Design the coupling between a hobby servo and the side plate of a toy swan's neck.

Datum: the servo's axis, with z = 0 at the face of its boss and z outward.

- The servo's shaft has a 25-tooth spline, 5.9 mm over the teeth and 5.4 at the root. It ends at z = 3.5 and has an M2.5 thread in its end.
- The neck plate is 1.6 mm thick and 14 mm wide, with its inner face at z = 6.9. It has 2.3 mm holes at (±4, ±4) around the axis and is closed over the axis itself.
- Torque: 0.35 N m with the servo stalled, in both directions.
- The plate must sit without play, and children take it off and refit it about 30 times.
- Dry indoor use. 10,000 a year.

The closed plate means that the centre screw has to vanish inside the part. That sets the thickness of 5.6 mm: 2.2 mm of spline, a 1.1 mm floor for the screw to clamp, and a 2.3 mm recess for a pan head 2.1 mm high.

I mould it in acetal, which is tough and holds fine teeth. A stalled servo puts 350 / 2.8 = 125 N on the spline. The lead-in and the moulded play leave 25 flanks of 1.9 × 0.22 mm to share it. That is 12 N/mm², well under the 65 or so at which acetal yields.

The body is 14.5 mm square, about as wide as the plate. Two tapered pegs on one diagonal, 2.35 mm at the root and 1.3 high, locate the plate. They are 0.05 mm thicker there than its 2.3 mm holes, so the screws draw the plate tight onto their taper. Pegs of 2.2 mm would leave 0.05 mm all round, and the plate could turn 0.5° each way if a stall overcame the screws' grip. Two 3.2 mm holes on the other diagonal take brass M2 × 4 inserts, pressed in hot and flush from the plate's side, for M2 × 6 screws. Tapping screws would cut their threads in the acetal itself: those are good for about 10 times, and the plate needs 30. The plate covers the inserts' rims, so the screws can't pull them out.

Four pockets from the servo's side, 4.1 mm deep, thin the thick body between them. They are 2.4 mm long, which leaves 1.3 mm of wall to the inserts' holes; at 3.6 mm it would be 0.7.

CAD program (build123d, mm):

```python
"""Drive horn. Z points outward from its face toward the servo, which lies at z = 1.3 in the brief's datum."""

from math import radians, tan
from build123d import *

GRID = 4
PEG_D, PEG_H = 2.35, 1.3  # at the root, 0.05 over the plate's holes: the screws draw the plate tight onto the taper
RECESS_D, BLOCK_SCREW_HOLE = 5.5, 2.7
DRAFT = 0.6
LEAD_IN = 0.3
END_PLAY = 0.15
INSERT_BORE = 3.2  # for brass M2 x 4 inserts, pressed in hot and flush from the plate's side
SPLINE_D, SPLINE_ROOT, SPLINE_TEETH, SPLINE_IN = 5.9, 5.4, 25, 2.2  # the 25-tooth spline of standard hobby servos
HORN, HORN_T, HORN_FLOOR = 14.5, 5.6, 1.1
HORN_INSERTS, HORN_PEGS = [(k, k) for k in (-GRID, GRID)], [(k, -k) for k in (-GRID, GRID)]  # two screws hold the neck plate, and two pegs locate it
PIVOT_END_D = 4  # not used here: with driven = False, the horn turns freely on a plain pivot
UP = (Align.CENTER, Align.CENTER, Align.MIN)


def level(z):
    return Plane.XY.offset(z)


def slab(length, width, radius, z, at=(0, 0)):
    """A rounded rectangle at height z."""
    with BuildSketch(level(z), mode=Mode.PRIVATE) as outline:
        with Locations(at):
            RectangleRounded(length, width, radius)
    return outline.sketch.moved(Location())


def cone(d, z0, z1, places=((0, 0),), draft=DRAFT, mode=Mode.ADD):
    """Drafted round bosses or holes, d across at z0 and narrower toward z1."""
    r, high = d / 2, abs(z1 - z0)
    ends = (r, r - high * tan(radians(draft)))
    with Locations(*[(x, y, min(z0, z1)) for x, y in places]):
        if draft:
            Cone(*(ends if z1 > z0 else ends[::-1]), high, align=UP, mode=mode)
        else:
            Cylinder(r, high, align=UP, mode=mode)


def lead_in(d, z, way, places=((0, 0),)):
    """Chamfers the mouth of a bore that opens at z, toward +Z or -Z."""
    cone(d + 2 * LEAD_IN, z, z - way * LEAD_IN, places, 45, Mode.SUBTRACT)


def spline(play, z):
    with BuildSketch(mode=Mode.PRIVATE) as outline:
        points = [Vector((SPLINE_ROOT if k % 4 > 1 else SPLINE_D) / 2 + play, 0).rotate(Axis.Z, 90 * k / SPLINE_TEETH) for k in range(4 * SPLINE_TEETH)]
        Polygon(*[(p.X, p.Y) for p in points], align=None)
    return Pos(0, 0, z) * outline.sketch_local


driven = True

with BuildPart() as part:
    extrude(slab(HORN, HORN, 1.5, HORN_T), -HORN_T, taper=DRAFT)
    with BuildSketch():
        with PolarLocations(5.2, 4):
            RectangleRounded(1.7, 2.4, 0.5)
    extrude(amount=HORN_T - 1.5, taper=1, mode=Mode.SUBTRACT)
    if driven:
        extrude(spline(0.03, 0), SPLINE_IN, dir=(0, 0, 1), mode=Mode.SUBTRACT)
    else:
        cone(SPLINE_D + 0.2, 0, SPLINE_IN, draft=0, mode=Mode.SUBTRACT)
    lead_in(SPLINE_D - 0.1 if driven else SPLINE_D + 0.2, 0, -1)
    cone(RECESS_D, HORN_T, SPLINE_IN + HORN_FLOOR - (0 if driven else END_PLAY), mode=Mode.SUBTRACT)
    cone(BLOCK_SCREW_HOLE if driven else PIVOT_END_D + 0.2, 0, HORN_T, draft=0, mode=Mode.SUBTRACT)
    cone(INSERT_BORE, HORN_T, 0, HORN_INSERTS, 0.5, Mode.SUBTRACT)
    lead_in(INSERT_BORE, HORN_T, 1, HORN_INSERTS)
    cone(PEG_D, HORN_T, HORN_T + PEG_H, HORN_PEGS, 8)

result = part.part
```
